Three gas inlet valves on a furnace panel feed one flow meter. This part gathers their gas.

- Three level pipes, 8 mm outside and 6 mm bore, arrive side by side at 50 mm pitch.
- One pipe of the same size leaves straight up, in line with the middle inlet.
- All four joints are permanent and leak-tight.
- Separate end caps will be made to suit.
- It sees nitrogen, argon and forming gas at up to 0.2 bar gauge, and is pumped down to 0.1 mbar with the line.
- Flow is at most 1 l/min and must not be throttled here.
- Inside it must stay clean and free of rust.
- 60 a year.

A length of round tube already is a manifold, so nothing is machined from solid. I take 316 stainless tube, 20 mm outside with a 3 mm wall, saw it to 140 mm and drill it in a jig. 316 welds to the pipes and is passivated afterwards, so the gas meets no coating.

Three 8 mm holes at 50 mm pitch go through the front wall only, and one through the top wall at the middle. The 3 mm wall gives each pipe a seat that holds it square for welding. Pressure asks for far less: under vacuum, 0.1 MPa × 10 / 3 is 0.3 MPa.

The 14 mm bore has 154 mm² of area against 28 mm² in a pipe, so it doesn't throttle the flow. Each end runs 20 mm past the outer port's centre. That leaves 16 mm of plain tube for the cap and its weld.

The model, in build123d:

```python
"""Manifold."""

from build123d import *

GAS_X = -367
PIPE_D = 8
INLET_PITCH = 50
INLET_X = [GAS_X + k * INLET_PITCH for k in (-1, 0, 1)]
MANIFOLD_D = 20
MANIFOLD_WALL = 3
MANIFOLD_L = 140
MANIFOLD_BORE = MANIFOLD_D - 2 * MANIFOLD_WALL
UP = (Align.CENTER, Align.CENTER, Align.MIN)

with BuildPart() as manifold:
    with BuildSketch(Plane.YZ):
        Circle(MANIFOLD_D / 2)
        Circle(MANIFOLD_BORE / 2, mode=Mode.SUBTRACT)
    extrude(amount=MANIFOLD_L / 2, both=True)
    Cylinder(PIPE_D / 2, MANIFOLD_D, align=UP, mode=Mode.SUBTRACT)
    with Locations(Plane.XZ), GridLocations(INLET_PITCH, 0, len(INLET_X), 1):
        Cylinder(PIPE_D / 2, MANIFOLD_D, align=UP, mode=Mode.SUBTRACT)

result = manifold.part
```
